- Couples the gear of an arm's upright base joint to the link above it. The link is fastened from the side, because nothing can reach its screws from above.
- Datum: the gear's output face, z = 0, on the axis.
- Gear: ten M5 threads on 60 mm, evenly spaced with one on +x, and a 4.02 mm hole at (0, -30) for the head of a 4 mm clocking pin. The pin is pressed into this part, and its 5.5 mm collar must not reach past z = 0 into the gear.
- A 31.97 mm hub stands 4.5 mm out of the gear and centres this part.
- Link: a 100 mm bore, 11 mm deep, with a ledge behind it that narrows to 92 mm. Nothing may stand above z = 11.
- Eight M4 x 16 screws come in radially at z = 5.5 through an 8.5 mm wall. From +x toward +y they stand every 45°, starting at 22.5°. One stands 8° off the even pitch: at 120.5° instead of 112.5°.
- Torque: 130 N m, peak 229 N m. Tilting: 94 N m.
- Made 60 times a year.

Everything passes through a disc only 11 mm thick, so its threads decide the material. At 229 N m each radial M4 screw bears 229 / 0.05 / 8 = 573 N, and tilting adds up to 470 N. I use 7075-T6 for strong threads and turn the disc from bar.

The outside is 99.97 mm, a close fit in the link, and the 32 mm bore slips over the hub. Both are round about the joint's axis.

The ten M5 heads are sunk 5.5 mm, half the thickness, so they stay under the top face. The radial threads lie in the middle of the edge and are 8.9 mm deep. Their drill points stop about 4 mm short of the M5 counterbores.

The pin's hole goes right through and is counterbored 1.2 mm on the gear side for its collar. The radial hole that stands off the pitch keeps the link from going on turned.

CAD program (CadQuery, mm):

```python
"""Output flange 25."""

import cadquery as cq

PITCH = {2.5: 0.45, 3: 0.5, 4: 0.7, 5: 0.8, 6: 1.0, 8: 1.25}
TAP_DRILL = {2.5: 2.05, 3: 2.5, 4: 3.3, 5: 4.2, 6: 5.0, 8: 6.8}
CLEAR = {2.5: 2.9, 3: 3.4, 4: 4.5, 5: 5.5, 6: 6.6, 8: 9.0}
COUNTERBORE = {3: 6.2, 4: 8.0, 5: 9.5, 6: 11.0, 8: 14.5}
BREAK = 0.4  # lead-in chamfer of turned pieces
SLIP = 0.03  # play of a pilot
BAND = 2.5
CLOCK_PIN = 4
PIN_SINK = (2, 1.2)
KEY_ANGLE = 8  # one radial screw stands off the pitch, so that a seam closes one way only

pilot = 32
flange_t = 11
radial_m, radial_length = 4, 16
out_m = 5
d, flange_d = 122, 100
out_pcd, out_n = 60, 10
radials = 8

groove = d - 2 * BAND
out_pin = (0, -out_pcd / 2)
radial_angles = [90 + (k + 0.5) * 360 / radials + KEY_ANGLE * (k == 0) for k in range(radials)]
radial_thread = radial_length - (groove - flange_d) / 2 + 2 * PITCH[radial_m]


def drilled_depth(m, thread):
    return thread + 3 * PITCH[m]


flange = (
    cq.Workplane("XY")
    .circle((flange_d - SLIP) / 2)
    .circle(pilot / 2)
    .extrude(flange_t)
    .edges("%CIRCLE")
    .chamfer(BREAK)
)

# clocking pin, sunk from below
flange = (
    flange.moveTo(*out_pin)
    .circle(CLOCK_PIN / 2)
    .cutBlind(flange_t)
    .moveTo(*out_pin)
    .circle((CLOCK_PIN + PIN_SINK[0]) / 2)
    .cutBlind(PIN_SINK[1])
)

# output screws
flange = (
    flange.faces(">Z")
    .workplane(origin=(0, 0, 0))
    .polarArray(out_pcd / 2, 0, 360, out_n)
    .cboreHole(CLEAR[out_m], COUNTERBORE[out_m], flange_t / 2)
)

# blind tapped hole for a radial screw of the seam, from the rim inward
tapped = (
    cq.Workplane("YZ", origin=(flange_d / 2, 0, flange_t / 2))
    .circle(radial_m / 2)
    .extrude(-radial_thread)
    .moveTo(0, 0)
    .circle(TAP_DRILL[radial_m] / 2)
    .extrude(-drilled_depth(radial_m, radial_thread))
)
for a in radial_angles:
    flange = flange.cut(tapped.rotate((0, 0, 0), (0, 0, 1), a))

result = flange
```
